This lid closes an oil tank, carries motor and pump, and hangs the whole 13 kg unit on a machine wall. Datum: centre of the tank rim, lid underside; x away from the wall, which is at x -70.

- Wall: two M8 bolts at y ±90, 25 mm up.
- Tank rim, 129 x 232: M4 at x ±58, y 0 and ±109.5.
- Motor at (0, -50): four M5 on a 65 circle, at 45 degrees; a 54 mm collar passes through.
- Outlet at (39, 60): a nut 16.2 across corners passes; M4 at y ±16 from it.
- Float switch at (-19, 92): 18 mm float passes; M4 studs at y ±17 from it.
- Filler at (12, 92): M27 neck.
- More M4 studs: (-57.5, 26), (-57.5, 70), (57.5, 84), (57.5, 96), (26, 21), (-30, 8). The last takes the earth wire's lug; the motor runs on 400 V.

Coolant splashes. 1,500 a year.

One sheet can be both lid and wall bracket, so I laser-cut 3 mm S235 and bend the back edge up once. Powder coat protects it from coolant. It also insulates, so a circle of 10 mm round the earth stud must be masked on the upper side: there the lug needs bare steel. Grease keeps rust off that spot once the nut is tight.

The weight of 128 N acts about 70 mm from the wall. Over the full 236 mm of bend that is 25 MPa, and more near the two bolts, with a yield of 235 MPa in hand.

The flange rises 38 mm, which leaves 8.75 mm of steel above the slots. The slots are 8.5 x 16 mm and lie level, so they take up errors in the bolts' spacing.

The inside bend radius equals the sheet, 3 mm. The nearest screw holes end almost 4 mm before the bend. Bending may pull them slightly oval, which their 0.5 mm of play round the screws allows.

Holes are cut with the outline: 54.5 mm for the collar, 17 for the outlet's nut, 19 for the float and 27.5 for the filler. The float switch can thus be lifted out from above.

The part in FreeCAD (millimetres):

```python
"""Lid."""

import FreeCAD as App
import Part
from FreeCAD import Vector
from math import cos, radians, sin

M4 = (4, 0.7)
M4_CLEAR = 4.5
M5_CLEAR = 5.5
RIM_W = 129
RIM_L = 232
RIM_R = 6.5
RIM_SCREW_X, RIM_SCREW_Y = RIM_W / 2 - RIM_R, RIM_L / 2 - RIM_R
RIM_SCREWS = [(i * RIM_SCREW_X, j * RIM_SCREW_Y) for i in (-1, 1) for j in (-1, 0, 1)]
LID_T, LID_L, LID_BACK, LID_CORNER = 3, 236, -70, 5
LID_FRONT = RIM_W / 2
FLANGE_H, SLOT_Y, SLOT_Z, SLOT_L, SLOT_W = 38, 90, 25, 16, 8.5  # slots for M8 bolts
MOTOR_AT = (0, -50)
LEVEL_AT = (-19, 92)
LEVEL_HOLE = 19
LEVEL_STUD_PITCH = 34
FILLER_AT = (12, 92)
FILLER_HOLE = 27.5
OUTLET_AT, OUTLET_HOLE = (39, 60), 17
COLLAR_HOLE = 54.5
EARTH_AT = (-30, 8)
CLIP_AT = (26, 21)
B14_CIRCLE = 65
B14_HOLES = [(B14_CIRCLE / 2 * cos(a), B14_CIRCLE / 2 * sin(a)) for a in map(radians, (45, 135, 225, 315))]
FOOT_STUDS, TOE_STUDS = [(-57.5, 26), (-57.5, 70)], [(57.5, 84), (57.5, 96)]
OUTLET_SCREW_Y = 16


def bent_strip(back, front, height, t, y):
    """The section of a sheet bent up at the back, with an inside radius of one thickness."""
    x, z = back + 2 * t, 2 * t  # centre of the bend
    k = cos(radians(45))

    def at(px, pz):
        return Vector(px, y, pz)

    edges = [
        Part.LineSegment(at(back, height), at(back, z)),
        Part.Arc(at(back, z), at(x - 2 * t * k, z - 2 * t * k), at(x, 0)),
        Part.LineSegment(at(x, 0), at(front, 0)),
        Part.LineSegment(at(front, 0), at(front, t)),
        Part.LineSegment(at(front, t), at(x, t)),
        Part.Arc(at(x, t), at(x - t * k, z - t * k), at(back + t, z)),
        Part.LineSegment(at(back + t, z), at(back + t, height)),
        Part.LineSegment(at(back + t, height), at(back, height)),
    ]
    return Part.Face(Part.Wire([e.toShape() for e in edges]))


def slot(x, y, z, length, width):
    """A slot along y, in the plane at x."""
    r = width / 2
    h = length / 2 - r
    edges = [
        Part.LineSegment(Vector(x, y - h, z - r), Vector(x, y + h, z - r)),
        Part.Arc(Vector(x, y + h, z - r), Vector(x, y + h + r, z), Vector(x, y + h, z + r)),
        Part.LineSegment(Vector(x, y + h, z + r), Vector(x, y - h, z + r)),
        Part.Arc(Vector(x, y - h, z + r), Vector(x, y - h - r, z), Vector(x, y - h, z - r)),
    ]
    return Part.Face(Part.Wire([e.toShape() for e in edges]))


def around(at, places):
    return [(at[0] + x, at[1] + y) for x, y in places]


LEVEL_STUDS = around(LEVEL_AT, [(0, -LEVEL_STUD_PITCH / 2), (0, LEVEL_STUD_PITCH / 2)])
OUTLET_SCREWS = [(0, -OUTLET_SCREW_Y), (0, OUTLET_SCREW_Y)]
LID_HOLES = [(M5_CLEAR, around(MOTOR_AT, B14_HOLES)), (M4_CLEAR, RIM_SCREWS + around(OUTLET_AT, OUTLET_SCREWS)),
             (COLLAR_HOLE, [MOTOR_AT]), (LEVEL_HOLE, [LEVEL_AT]), (FILLER_HOLE, [FILLER_AT]), (OUTLET_HOLE, [OUTLET_AT])]
LID_STUDS = [*LEVEL_STUDS, *FOOT_STUDS, *TOE_STUDS, CLIP_AT, EARTH_AT]

lid = bent_strip(LID_BACK, LID_FRONT, FLANGE_H, LID_T, -LID_L / 2).extrude(Vector(0, LID_L, 0))
corners = [e for e in lid.Edges
           if e.CenterOfMass.x > LID_FRONT - 0.1 and abs(e.CenterOfMass.y) > LID_L / 2 - 0.1]
lid = lid.makeFillet(LID_CORNER, corners)

holes = [Part.makeCylinder(d / 2, LID_T, Vector(x, y, 0))
         for d, places in [*LID_HOLES, (M4[0], LID_STUDS)] for x, y in places]
slots = [slot(LID_BACK, y, SLOT_Z, SLOT_L, SLOT_W).extrude(Vector(LID_T, 0, 0)) for y in (-SLOT_Y, SLOT_Y)]
lid = lid.cut(holes + slots)

result = lid
Part.show(result)
```
